This is the upper leaf of a protractor's split stock. A blade swings through the gap beneath it, and workpieces rest against both its long edges.

Take the pivot axis as origin, with x along the stock. The lower leaf has edges at y = −21 and −37 and ends at x = 100. Below x = 46 its inner edge steps back to −21.8. Your edges must lie flush with it. Spacers hold your underside 5.0 mm above the tool's back, and attachments grip a total thickness of 7.5 mm.

Two rivets at (70, −29) and (93, −29) have 4.03 mm shanks and heads 7 mm across and 1 mm thick, which must finish flush. The swivelling arm sweeps a radius of 34.6 mm. The 2 mm blade enters with 0.25 mm to spare. Handling is by hand, with oil and coolant about. Yearly need: 3,000.

Work slides along these edges, so the bar is hardened 420 stainless. Its flat outline suits a laser blank, which avoids a press die at 3,000 a year. Holes and the larger chamfers are cut while it is soft. Faces and edges are ground after hardening, the edges while the bar is pinned to its own lower leaf, so that both come out flush.

The attachments fix the thickness at 2.5 mm. Recesses 7.2 mm across and 1 mm deep sink the rivet heads and leave 1.5 mm of leaf for the pressed shanks to locate in. The near end is a hollow arc of 37.8 mm radius, which clears the swivelling arm by 3.2 mm. On the underside, a 0.5 mm chamfer all round guides the blade into the gap. Left sharp, the upper face's ground outline can cut a hand, so it is chamfered by 0.2 mm after grinding. That leaves 1.8 mm of flat edge for the work. The outer edge also has a small notch at x = 85. A stone breaks the notch's edges and the outline's upright corners by 0.2 mm too; the program leaves these short ones sharp.

CAD program (build123d, mm):

```python
"""Stock bar. z = 0 is its underside, 5.0 mm above the tool's back."""

from build123d import *

BODY_D, LEAF_T = 70, 2.5
STOCK_END, STOCK_IN, STOCK_OUT = 100, 21, 37    # from the pivot; the blade's edges lie as far out
STOCK_MID = (STOCK_IN + STOCK_OUT) / 2
HEEL_X = 1
RELIEF_END, RELIEF_DEPTH = 46, 0.8
NOSE_X, NOSE_R = 12.5, 37.8
NOTCH_X, NOTCH_R, NOTCH_DEPTH = 85, 1.5, 0.7
NOTCH_AT = (NOTCH_X, NOTCH_DEPTH - NOTCH_R - STOCK_OUT)
RIVETS = [(70, -STOCK_MID), (93, -STOCK_MID)]
RIVET_SEAT_D = 7.2
RIVET_D = 4
RIVET_HEAD_T = 1
MOUTH = 0.5    # chamfers that lead the blade into the gap beneath the bar
EDGE = 0.3    # usual chamfer
BREAK = 0.2    # round the upper face, after grinding; upright corners and notch are stoned alike, and drawn sharp
BLADE_W = STOCK_OUT - STOCK_IN


def rims(part, *circles):
    """The circular edges of the given (diameter, height)."""
    return [e for e in part.edges().filter_by(GeomType.CIRCLE)
            if any(abs(2 * e.radius - d) + abs(e.arc_center.Z - z) < 1e-4 for d, z in circles)]


def body_outline():
    relief = -STOCK_IN - RELIEF_DEPTH
    with BuildSketch() as plan:
        Circle(BODY_D / 2)
        Polygon((-HEEL_X, 0), (-HEEL_X, 3 * HEEL_X - STOCK_OUT), (HEEL_X, -STOCK_OUT), (STOCK_END, -STOCK_OUT),
                (STOCK_END, -STOCK_IN), (RELIEF_END, -STOCK_IN), (RELIEF_END, relief), (BODY_D / 2, relief),
                (BODY_D / 2, 0), align=None)
    return plan.sketch


def stock_bar_outline():
    with BuildSketch() as plan:
        add(body_outline())
        with Locations((NOSE_X, -STOCK_OUT)):
            Rectangle(STOCK_END, BLADE_W, align=Align.MIN, mode=Mode.INTERSECT)
        with Locations((0, -STOCK_IN - RELIEF_DEPTH)):
            Rectangle(RELIEF_END, RELIEF_DEPTH, align=Align.MIN, mode=Mode.SUBTRACT)
        Circle(NOSE_R, mode=Mode.SUBTRACT)
    return plan.sketch


with BuildPart() as bar:
    extrude(stock_bar_outline(), LEAF_T)
    chamfer(bar.edges().group_by(Axis.Z)[0], MOUTH)
    chamfer(bar.edges().group_by(Axis.Z)[-1], BREAK)
    with Locations(NOTCH_AT):
        Hole(NOTCH_R)
    with Locations((0, 0, LEAF_T)), Locations(*RIVETS):
        CounterBoreHole(RIVET_D / 2, RIVET_SEAT_D / 2, RIVET_HEAD_T)
    chamfer(rims(bar, (RIVET_SEAT_D, LEAF_T)), EDGE)

result = bar.part
```
